Six equal spacers hold the upper steel plate of an indoor delivery robot above its electronics deck, and so carry the tower of trays that stands on that plate. The deck is 4 mm thick and the upper plate 5 mm; both have 6.6 mm holes in line, and their facing sides must stay 101 mm apart. At two of the six places a further 6 mm steel foot lies on the upper plate. With full trays and a hard push at the top of the tower, one spacer sees up to 500 N, pushing or pulling. The plates must come apart for repair, and the air is sometimes damp. 6,000 are needed a year.

The plates have 6.6 mm holes, so each end gets an M6 thread and the post comes off with two screws. It is turned from free-cutting steel, which suits a plain part with two tapped holes at 6,000 a year, and zinc plated against damp.

Strength doesn't set the diameter: round the thread, π/4 × (14² − 6²) = 126 mm² carries 500 N at 4 MPa. 14 mm leaves 4 mm of wall round the thread and a ring-shaped seat outside the plate's hole.

The threads are 15 mm deep, enough for a 16 mm screw through the 4 mm deck, which enters 12 mm. They are drilled from each end and the middle stays solid, so no deep drilling is needed. Both ends are alike, so it can't be fitted upside down. The length, 101 mm, is the size to hold, as all six share one plate.

CAD program (CadQuery, mm):

```python
"""Upper post."""

import math
import cadquery as cq

PITCH = {3: 0.5, 4: 0.7, 5: 0.8, 6: 1, 10: 1.5}  # ISO 261 coarse threads
DECK_Z = 200
UPPER_Z = 305
PLATE_T = 4
DECK_TOP = DECK_Z + PLATE_T
POST_D, POST_THREAD, POST_CHAMFER = 14, 15, 0.5


def slope(degrees):
    return math.tan(math.radians(degrees))


tapped = POST_THREAD
c = POST_CHAMFER

length, drilled = UPPER_Z - DECK_TOP, tapped + 3 * PITCH[6]
bore = [(3 + c, 0), (3, c), (3, tapped), (2.5, tapped), (2.5, drilled), (0, drilled + 2.5 * slope(31))]
outside = [(POST_D / 2 - c, 0), (POST_D / 2, c), (POST_D / 2, length - c), (POST_D / 2 - c, length)]

result = (
    cq.Workplane("XZ")
    .polyline([*bore[::-1], *outside, *[(r, length - z) for r, z in bore]])
    .close()
    .revolve(360, (0, 0, 0), (0, 1, 0))
)
```
